The user of a heat press sets height and pressure with this knob, on top of the machine's column.

- It is fixed for good to a steel screw whose head is 20 mm across and 35.5 mm tall. The datum is the underside of that head.
- Below it, a cap 62 mm across reaches 1.5 mm above the datum. A washer lies under the head and must stay free.
- A control box stands to one side, 50 mm from the axis, with its top 19 mm above the datum. Fingers must pass between.
- The knob lifts the arm through a M12 thread. Even taking the arm at the whole press's 210 N, that is about 0.5 Nm.
- It is turned many times a day, sometimes by greasy hands, and gets only mild warmth from the press.
- The screw's end must not show on top.
- 20,000 are needed a year.

Half a newton metre is little, so size follows the hand: 68 mm across and 18 mm high, with seven shallow flutes for greasy fingers and a 6 mm radius round the top edge. Its radius of 34 mm leaves 16 mm to the side of the control box.

It is moulded in PA6-GF30 straight on to the screw's head, which saves a fastener. A hub 26 mm across reaches 13 mm below the knob, so that the plastic grips 28 mm of the head's length with a 3 mm wall. The lowest 7.5 mm of the head stay bare, which keeps the washer free. Above the head lies a 3 mm skin that hides it.

On a smooth head only the plastic's shrinkage would hold the knob, and that fades as the nylon creeps and takes up moisture. So the screw's designer is asked for a diamond knurl of 1 mm pitch on the upper 25 mm of the head, no more than 20 mm across its crests, for the plastic to fill; the 10.5 mm below stay smooth, so that the mould can seal on them. Even a hard twist of 5 Nm, ten times what the arm needs, is only 500 N at the head's 10 mm radius. Over half of the knurl's 1570 mm² that shears the plastic at 0.6 N/mm², and it bears over 30. Lifting the whole press by the knob, at 210 N, loads it less still.

The body is cored from below to a 3 mm top. Its outer wall is about 5.5 mm thick and 2.5 mm at the flutes, so there is no heavy mass of plastic to sink as it cools. A fine ring groove decorates the top.

The part in CadQuery (millimetres):

```python
"""Height knob; z = 0 is the underside of its rim, 20.5 mm above the underside of the screw's head."""

import cadquery as cq

SCREW_HEAD = (20, 35.5)  # its upper 25 mm are to be knurled; drawn plain here, at the crests
KNOB_D, KNOB_H, KNOB_HUB, KNOB_FLUTES, KNOB_WALL = 68, 18, (26, 13), 7, 3


def knob_body():
    flute = cq.Solid.makeCone(8, 8.5, KNOB_H)
    groove = cq.Solid.makeTorus(25, 0.6, cq.Vector(0, 0, KNOB_H), cq.Vector(0, 0, 1))
    return (
        cq.Workplane("XZ")
        .polyline([(0, 0), (KNOB_D / 2, 0), (KNOB_D / 2 - 0.5, KNOB_H), (0, KNOB_H)])
        .close()
        .revolve(360, (0, 0, 0), (0, 1, 0))
        .faces(">Z")
        .edges()
        .fillet(6)
        .cut(
            cq.Workplane("XY")
            .polarArray(KNOB_D / 2 + 5, 16, 360, KNOB_FLUTES)
            .eachpoint(lambda loc: flute.moved(loc), True)
        )
        .cut(cq.Workplane(obj=groove))
    )


# cored from below
core = (
    cq.Workplane("XZ")
    .polyline(
        [
            (KNOB_HUB[0] / 2, 0),
            (KNOB_D / 2 - 5.5, 0),
            (KNOB_D / 2 - 6, KNOB_H - KNOB_WALL),
            (KNOB_HUB[0] / 2 + 0.3, KNOB_H - KNOB_WALL),
        ]
    )
    .close()
    .revolve(360, (0, 0, 0), (0, 1, 0))
)
core = core.faces(">Z").edges(cq.selectors.RadiusNthSelector(-1)).fillet(3)
core = core.faces(">Z").edges(cq.selectors.RadiusNthSelector(0)).fillet(1.5)

hub = cq.Solid.makeCone(
    KNOB_HUB[0] / 2 - 0.3, KNOB_HUB[0] / 2, KNOB_HUB[1], cq.Vector(0, 0, -KNOB_HUB[1])
)

screw_head = (
    cq.Workplane("XY", origin=(0, 0, KNOB_H - KNOB_WALL))
    .circle(SCREW_HEAD[0] / 2)
    .extrude(-SCREW_HEAD[1])
)

result = knob_body().cut(core).union(cq.Workplane(obj=hub)).cut(screw_head)
```
